A rotating brush 2 m long scrubs sloping glass from inside a hanging aluminium frame. This part closes the frame's upper end and carries the brush's gearmotor. Coordinates are across the slope from the frame's middle, then away from the glass from the brush axis, in mm.

- Frame tubes that end on it, each 30 × 30: one at (0, 213), two at (±299, 105).
- Two 20 mm spray pipes end on it at (±334, 75). Their M16 fittings pass through.
- A 1.5 mm sheet hood covers the brush and ends 6 mm short of this part. Its inner face runs through (±150, 228) and (±314, 130).
- Gearmotor: 7.6 kg, axis at (95, 0), flange 110 across, four M8 bolts on an 87 circle at 45 degrees, with a 25 shaft shoulder. It also supports this end of the brush.
- Peak torque: 30 N m.
- The glass lies at −190, and nothing may come within 100 of it.
- An M6 earth stud is needed.
- Constant spray and dirt. Yearly need: 60.

Everything here meets one plane, so one flat plate can join the three tubes, hold the pipes and carry the motor. It is laser-cut from 5 mm 5052, which welds to the aluminium tubes, and is powder coated after welding.

The outline follows its neighbours. The crown reaches 233 mm, 5 mm above the middle tube, which leaves a ledge for the weld. The sides reach 354 mm, so 12 mm of metal remains outside each 16.4 mm pipe hole. Below, the plate narrows to a 100 mm foot under the motor and ends at −65, which leaves 125 mm to the glass.

A 40 mm hole clears the shaft's shoulder. The four 9 mm holes take the flange bolts. Peak torque puts 30 / (4 × 0.0435) = 172 N on each, only 4 MPa of bearing pressure in 5 mm of plate. A 6 mm hole at (262, 118) takes the earth stud, clear of the motor. The stud is clinched into the bare plate before coating, and its thread and the face under its lead are masked, because powder would insulate the earth.

CAD program (build123d, mm):

```python
"""Upper end plate."""

from build123d import *

BRUSH_X = 95
END_T = 5
HOOD_HALF = 314
HOOD_CROWN = 150
HOOD_TOP = 228
HOOD_EAVE = 130
PIPE_X = 334
PIPE_N = 75
FLANGE_BOLT_R = 43.5
OUTPUT_HOLE = 40
EARTH_AT = {"back": (160, 205), "floor": (105, 180), "door": (-110, 0), "frame": (50, -82), "cradle": (262, 118)}  # x and y of earth studs; this plate's is "cradle"


def round_about(radius, count, start=45):
    return [Rot(0, 0, start + k * 360 / count) * Pos(radius, 0, 0) for k in range(count)]


PORT_D = 16


def plate(thickness, outline, holes=(), windows=(), corner=3, middle=False):
    """A cut plate on z = 0. outline: (width, height), or corners; holes: (x, y, d); windows: (x, y, width, height, corner radius)."""
    with BuildPart() as part:
        with BuildSketch() as flat:
            if isinstance(outline, tuple):
                Rectangle(*outline)
            else:
                Polygon(*outline, align=None)
            fillet(flat.vertices(), corner)
            for x, y, d in holes:
                with Locations((x, y)):
                    Circle(d / 2, mode=Mode.SUBTRACT)
            for x, y, width, height, radius in windows:
                with Locations((x, y)):
                    RectangleRounded(width, height, radius, mode=Mode.SUBTRACT)
        extrude(amount=thickness / 2 if middle else thickness, both=middle)
    return part.part


def both_sides(half):
    """Corners from the bottom up on +x, and back down on -x."""
    return half + [(-x, y) for x, y in half[::-1]]


def motor_holes(x=0, y=0):
    return [(x, y, OUTPUT_HOLE)] + [(x + p.position.X, y + p.position.Y, 9) for p in round_about(FLANGE_BOLT_R, 4)]


END_CROWN = [(PIPE_X + 20, PIPE_N - 26), (PIPE_X + 20, PIPE_N + 24), (HOOD_HALF + 5, HOOD_EAVE + 4), (HOOD_CROWN + 2, HOOD_TOP + 5)]
PIPE_HOLES = [(s * PIPE_X, PIPE_N, PORT_D + 0.4) for s in (1, -1)]

outline = [(BRUSH_X - 50, -65), (BRUSH_X + 50, -65)] + both_sides(END_CROWN)

result = plate(END_T, outline, PIPE_HOLES + motor_holes(BRUSH_X) + [(*EARTH_AT["cradle"], 6)], corner=6, middle=True)
```
